- The arm of a quadcopter, between its hinge and its motor.
- Datum: the inboard end. A slit socket with a 20.1 mm bore grips the first 29 mm. Two 1.5 mm dog points enter level from either side, 20 mm from the end.
- The motor's axis stands at 176 mm. Clamps with 20 mm beds, 4.5 mm wide, are centred at 150 and 202 mm. A 2 mm pin enters from below at 150 mm.
- These keys alone set the motor upright.
- Three leads of 2.3 mm run inside.
- Load: 22 N upward at the motor.
- It breaks in crashes and is replaced in the field.
- As light as possible; outdoors.
- Yearly need: 2,000.

The greatest bending is at the socket's mouth, 147 mm from the motor: 22 x 147 = 3,234 N mm. A 20 mm tube with a 1 mm wall has a section modulus of 270 mm³, so it sees 12 MPa. Roll-wrapped carbon-epoxy tube carries that easily and weighs about 19 g at this length, against 33 g in aluminium. The 18 mm bore leaves plenty of room for the leads.

It is stock tube, sawn to 205 mm. That ends 0.75 mm beyond the outer clamp, so the clamp bears over its full width.

Two 1.6 mm holes face each other 20 mm from the end, and a 2.1 mm hole lies underneath at 150 mm. Each has 0.1 mm of play on its key. All three are drilled in one jig, because any twist between them would tilt the motor. The side holes lie where upward bending puts little stress on the wall.

The part in CadQuery (millimetres):

```python
"""Arm tube, along Z from its inboard end at z = 0; its underside faces +X."""

import cadquery as cq

M3 = 3
M25 = 2.5
DOG = {M25: (1.5, 0.8), M3: (2, 1)}  # point of an ISO 4028 set screw, across and long: it keys a tube in its socket
KEY_PLAY = 0.1  # of a dog point, pin or bolt in a tube's wall
PIVOT_RADIUS = 110
ARM_D = 20
ARM_WALL = 1
SOCKET_SEAT = 9  # the shoulder that the tube stops on
ARM_KEY_X = 29  # a set screw in each side
WHEELBASE = 590  # the series runs from 550 to 700 by the length of its tubes
MOTOR_X = WHEELBASE / 2 - PIVOT_RADIUS
CLAMP_AT = 26
KEY_PIN_D = 2
ARM_L = MOTOR_X + CLAMP_AT + 3 - SOCKET_SEAT
ARM_HOLES = [(DOG[M25][0] + KEY_PLAY, ARM_KEY_X - SOCKET_SEAT, (90, 270)), (KEY_PIN_D + KEY_PLAY, MOTOR_X - CLAMP_AT - SOCKET_SEAT, (0,))]
d = ARM_D
wall = ARM_WALL
length = ARM_L
holes = ARM_HOLES

piece = cq.Workplane("XY").circle(d / 2).circle(d / 2 - wall).extrude(length)
for size, z, headings in holes:
    drill = cq.Workplane("YZ", origin=(0, 0, z)).circle(size / 2).extrude(d)
    for heading in headings:
        piece = piece.cut(drill.rotate((0, 0, 0), (0, 0, 1), heading))

result = piece
```
